- Seals and grips a stone slab, sawn or lightly textured, wet and dusty.
- Datum: underside of the aluminium disc that carries it, 104 mm across.
- Disc: a 28 mm boss in the middle stands 3 mm below the underside and must not touch the stone. The vacuum enters through it, past a screen whose head ends 0.5 mm lower than the boss and must not touch the stone either. A 5 mm port at 28 mm radius must stay open.
- Must hold 600 N at 60 kPa of vacuum and survive 85 kPa.
- Must close on stone lying 2 degrees askew to the disc.
- The slab must not rock once gripped.
- Nearest neighbouring cup: 188 mm between axes.
- Changed as a wear part, together with its disc.
- 240 a year plus spares, from one small mould.

To hold 600 N at 60 kPa takes 100 cm2, a 113 mm circle. I make the lip 140 mm across and count on 125 mm, which gives 736 N.

The lip reaches 10 mm below the disc and thins toward a 1.5 mm edge, so it follows the stone. Three ring-shaped ribs end 5 mm higher. From the lip's edge to the far rib is 116 mm, so it closes at up to 2.5 degrees. Once gripped, the stone rests on the ribs and no longer rocks, 2 mm clear of the boss and 1.5 mm clear of the screen. At 85 kPa they bear about 1,040 N / 1,600 mm2 = 0.65 MPa. Eight gaps, 4 mm wide, let the vacuum reach the whole face.

Nitrile rubber of 55 Shore A is pressed and vulcanised straight onto the disc, through a 2.5 mm skin, so there is no clamp ring to leak. An 8 mm window keeps the port open.

CAD program (CadQuery, mm):

```python
"""Cup, lip down: z = 0 is the lip's free edge, and the disc's underside lies at z = 10."""

import cadquery as cq

LEAD_IN = 0.5
CUP_D, LIP_T, LIP_LAND = 140, 1.5, 2
DISC_D = 104
DISC_UNDER = 10
BOSS_D = 28
CUP_ROOF, CUP_ROOF_D = 7.5, 96
RIB_RADII, RIB_W, RIB_Z, RIB_GAPS, RIB_GAP_W = (20, 36, 44), 4, 5, 8, 4  # grooved support face
PLUG_R = 28
PLUG_WINDOW = 8

CUP_OUTSIDE = [(CUP_D / 2, 0), (CUP_D / 2, LIP_T), (DISC_D / 2, DISC_UNDER)]
CUP_INSIDE = [(BOSS_D / 2, CUP_ROOF), (CUP_ROOF_D / 2, CUP_ROOF), (CUP_D / 2 - LIP_LAND, 0)]

ribs = cq.Workplane("XZ")
for r in RIB_RADII:
    ribs = ribs.polyline([
        (r - RIB_W / 2, CUP_ROOF),
        (r - RIB_W / 2 + LEAD_IN, RIB_Z),
        (r + RIB_W / 2 - LEAD_IN, RIB_Z),
        (r + RIB_W / 2, CUP_ROOF),
    ]).close()
ribs = ribs.revolve(360, (0, 0, 0), (0, 1, 0))

gaps = (
    cq.Workplane("XY")
    .polarArray((BOSS_D + CUP_ROOF_D) / 4, 0, 360, RIB_GAPS)
    .rect((CUP_ROOF_D - BOSS_D) / 2, RIB_GAP_W)
    .extrude(CUP_ROOF)
)

plug_window = (
    cq.Workplane("XY", origin=(PLUG_R, 0, CUP_ROOF))
    .circle(PLUG_WINDOW / 2)
    .extrude(DISC_UNDER - CUP_ROOF)
)

cup = (
    cq.Workplane("XZ")
    .polyline(CUP_OUTSIDE + [(BOSS_D / 2, DISC_UNDER)] + CUP_INSIDE)
    .close()
    .revolve(360, (0, 0, 0), (0, 1, 0))
    .union(ribs.cut(gaps))
    .cut(plug_window)
)

result = cup
```
